Buoyancy is needed above the middle battery of an underwater vehicle that works at 200 m. Three equal blocks in a row fill the space; 36 are needed a year. Heights are from the hull's axis.

- The battery's flat top lies at height 62 mm. Its two carrying handles leave 318 mm between them, along the hull.
- The removable hull cover has an inside radius of 157 mm. Blocks on the cover pass down at 132 mm from the centre plane.
- A lifting beam, 40 mm wide, runs lengthwise over the centre from height 110 to 150. Screw heads, 16 mm across, hang below it to height 100.
- To change the battery, the crew takes off cover and beam and then lifts the blocks out by hand, without tools.
- The three together must lift at least 3.8 kg in sea water.

The blocks must survive 2.0 MPa without shrinking, so I take cross-linked PVC subsea foam of 200 kg/m³. It is routed from slab, which needs no mould.

Each block is 105 mm long, so three take 315 of the 318 mm between the handles. The section stands on the battery at height 62 and follows a radius of 156, 1 mm inside the cover. Its flanks stop 131 mm from the centre, so the cover's blocks slide past.

A slot 44 mm wide, open at the top, gives the beam 2 mm on each side. Its floor at height 98 lies 2 mm under the screw heads and leaves 36 mm of foam, which joins the two halves. The slot's corners have a radius of 10.5 mm, so a 20 mm cutter can run round them.

One block holds about 1.75 litres and lifts 1.44 kg (1.75 × 0.825), so three lift 4.3 kg. They lie loose on the battery and the cover shuts them in; nothing has to be undone.

CAD program (build123d, mm):

```python
"""Middle foam."""

from functools import cache
from build123d import *

LUG_BACK = 132
RAIL_IN = 130
ARCH_TOP = 110
PACK_HIGH = 159
JBOX_HIGH = 25
DECK_THICK = 8
DECK_TOP = -RAIL_IN + JBOX_HIGH + DECK_THICK
PACK_TOP = DECK_TOP + PACK_HIGH
FOAM_R = 156
FOAM_HALF = LUG_BACK - 1
BEAM_ROOM = 44
TOP_FOAM_THICK = 105
FOAM_CORNER = 10.5


def crown(low):
    with BuildSketch() as sketch:
        Circle(FOAM_R)
        with Locations((0, low)):
            Rectangle(2 * FOAM_HALF, FOAM_R, align=(Align.CENTER, Align.MIN), mode=Mode.INTERSECT)
    return sketch.sketch


@cache
def make_middle_foam():
    with BuildPart() as foam:
        with BuildSketch():
            add(crown(PACK_TOP))
            with Locations((0, ARCH_TOP - 12)):  # room for the lift beam and its screws
                RectangleRounded(BEAM_ROOM, FOAM_R, FOAM_CORNER, align=(Align.CENTER, Align.MIN), mode=Mode.SUBTRACT)
        extrude(amount=TOP_FOAM_THICK / 2, both=True)
    return foam.part


result = make_middle_foam()
```
